A 38.1 steel rod stands in the socket of a steel eye 63.5 thick, and this part joins them through a reamed 16 hole that crosses both, so that it passes on a spring's pull of up to 13.6 kN, which rises and falls at every stroke. On one side the eye has a counterbore 20 across and 4 deep round the hole, and beside it, 18.5 from the hole's axis, an M8 screw with a 24 washer can keep the part from backing out. It works in a dusty hall, the part itself may not stand out of the eye's faces, and 120 are needed a year.

The pin is cut across at two places, where the rod meets the eye. At 16 diameter that is 13,600 / (2 × 201) = 34 MPa, low enough for a pull that changes at every stroke. 42CrMo4 in the quenched and tempered state has plenty in hand and resists bruising in the hole.

The shank is 16.02, a light press in the reamed hole, so the joint doesn't work loose as the force changes. A head 19.5 across and 4 high fills the counterbore and stops the pin going through. The washer laps over the head by about 3 and stops it coming back. With the head the pin is 63.5 long, flush with both faces of the eye. It is turned from bar, with 0.5 chamfers that help it to start, and blackened.

The part in FreeCAD (millimetres):

```python
"""Cross pin. Carries the balancer's pull from the rod to its eye, with 34 N/mm2 of shear. Its head holds it one way, and a washer over the head the other."""

import FreeCAD as App
import Part
from FreeCAD import Vector

PRESS = 0.02
BALANCER_EYE = 63.5
CROSS_PIN = 16
CROSS_PIN_HEAD = (20, 4)

d, high = CROSS_PIN_HEAD
edge = 0.5

head = Part.makeCylinder((d - 0.5) / 2, high)
head = head.makeChamfer(edge, [e for e in head.Edges if isinstance(e.Curve, Part.Circle)])

shank = Part.makeCylinder((CROSS_PIN + PRESS) / 2, BALANCER_EYE - high, Vector(0, 0, high))
shank = shank.makeChamfer(edge, [e for e in shank.Edges if e.CenterOfMass.z > BALANCER_EYE - 0.01])

result = head.fuse(shank).removeSplitter()
Part.show(result)
```
